One pin ties two fingers and a gear sector of a prosthetic hand into a single swinging body and also drives the thumb's link. Along it, from the index finger's upper face at z = 0, sit that finger (z -4 to 0, hole 5 mm), the link's bronze bush (3 to 6, bore 7 mm), the sector and the middle finger's core (6.5 to 16.5 together, holes 5.02 mm) and a steel nut with an M5 thread 6 mm deep, tightened to 4 N·m; the index finger is fitted last, from below, and its soft cover leaves a 9 mm opening above it. The link pushes with 320 N while the index finger adds up to 240 N in the same direction, and 2,000 pins a year are made.

The sector is the strong member, so the pin is clamped there and stands out as a short cantilever. At the sector's face the moment is 320 N × 2 mm + 240 N × 8.5 mm = 2.7 N·m.

A 5 mm stem with an M5 end draws sector and middle finger against the shoulder of a 6.96 mm journal. At 4 N·m the nut pulls with about 4 N·m / (0.2 × 5 mm) = 4 kN, or up to 5 kN at low friction. The shoulder bears on a ring, 7 mm outside and 5.4 mm at the chamfered mouth of the sector's hole, and would open only at some 4 kN × (7² + 5.4²) / (8 × 7) mm = 5.6 N·m, so the clamped face takes the bending, not the thread.

The journal runs in the bush at 320 / (7 × 3) = 15 MPa. Below it an 8.5 mm collar fits the cover's opening and has flats 7 mm apart to hold it while the nut is tightened. The index finger sits on a 4.98 mm end tapped M3 for a screw. I turn it from quenched and tempered 42CrMo4 and blacken it.

The model, in CadQuery:

```python
"""Cross pin."""

import cadquery as cq

RUN = 0.04
SLIP = 0.02
LEAD_IN = 0.3
PITCH = {2: 0.4, 2.5: 0.45, 3: 0.5, 4: 0.7, 5: 0.8}
SECTOR_T = 6
CORE_T = 4
INDEX_CORE_Z = -12
FINGER_PITCH = 16.5
FINGER_Z = [INDEX_CORE_Z + k * FINGER_PITCH for k in range(4)]
PIN_D = 5
CRANK_JOURNAL = 7
PIN_COLLAR_D = 8.5
PIN_FLATS = 7
PIN_END_L = 4.8
PIN_SCREW_DEEP = 5
LINK_Z = -5


def two_flats(flat, start, end):
    """What the mill takes off a round piece for a flat on each side."""
    return (
        cq.Workplane("XY", origin=(0, 0, start))
        .pushPoints([(1.5 * flat, 0), (-1.5 * flat, 0)])
        .rect(flat, 4 * flat)
        .extrude(end - start)
    )


def stepped(steps, start=0.0, lead=LEAD_IN):
    """The outline (radius, z) of a shaft from steps (diameter, end), with a chamfer at both ends."""
    points, z = [], start
    for diameter, end in steps:
        points += [(diameter / 2, z), (diameter / 2, end)]
        z = end
    (r0, z0), (r1, z1) = points[0], points[-1]
    return [(r0 - lead, z0), (r0, z0 + lead), *points[1:-1], (r1, z1 - lead), (r1 - lead, z1)]


def section(outline):
    """The half section to revolve about z: an outline (radius, z) closed by the axis."""
    z0, z1 = outline[0][1], outline[-1][1]
    return cq.Workplane("XZ").polyline([*outline, (0, z1), (0, z0)]).close()


def drilled_depth(size, deep):
    return deep + 3 * PITCH[size]


def blind_thread(size, deep):
    """A tapped hole down from z = 0, with the tap drill running on below it."""
    core, drilled = size - PITCH[size], drilled_depth(size, deep)
    return (
        cq.Workplane("XZ")
        .polyline([(0, -drilled - 0.3 * core), (core / 2, -drilled), (core / 2, -deep),
                   (size / 2, -deep), (size / 2, 0), (0, 0)])
        .close()
        .revolve(360, (0, 0, 0), (0, 1, 0))
    )


CORE_TOP = INDEX_CORE_Z + CORE_T
SECTOR_Z = FINGER_Z[1] - SECTOR_T
LINK_SHOULDER = LINK_Z - 0.1 - CORE_TOP
STUD_Z = FINGER_Z[1] + CORE_T
CROSS_PIN = stepped([(PIN_D - SLIP, 0), (PIN_COLLAR_D, LINK_SHOULDER), (CRANK_JOURNAL - RUN, SECTOR_Z - CORE_TOP),
                     (PIN_D, STUD_Z + PIN_END_L - CORE_TOP)], 0.2 - CORE_T)

screw_hole = (
    blind_thread(3, PIN_SCREW_DEEP)
    .rotate((0, 0, 0), (1, 0, 0), 180)
    .translate((0, 0, CROSS_PIN[0][1]))
)

pin = (
    section(CROSS_PIN)
    .revolve(360, (0, 0, 0), (0, 1, 0))
    .cut(two_flats(PIN_FLATS / 2, 0, LINK_SHOULDER))
    .cut(screw_hole)
)

result = pin
```
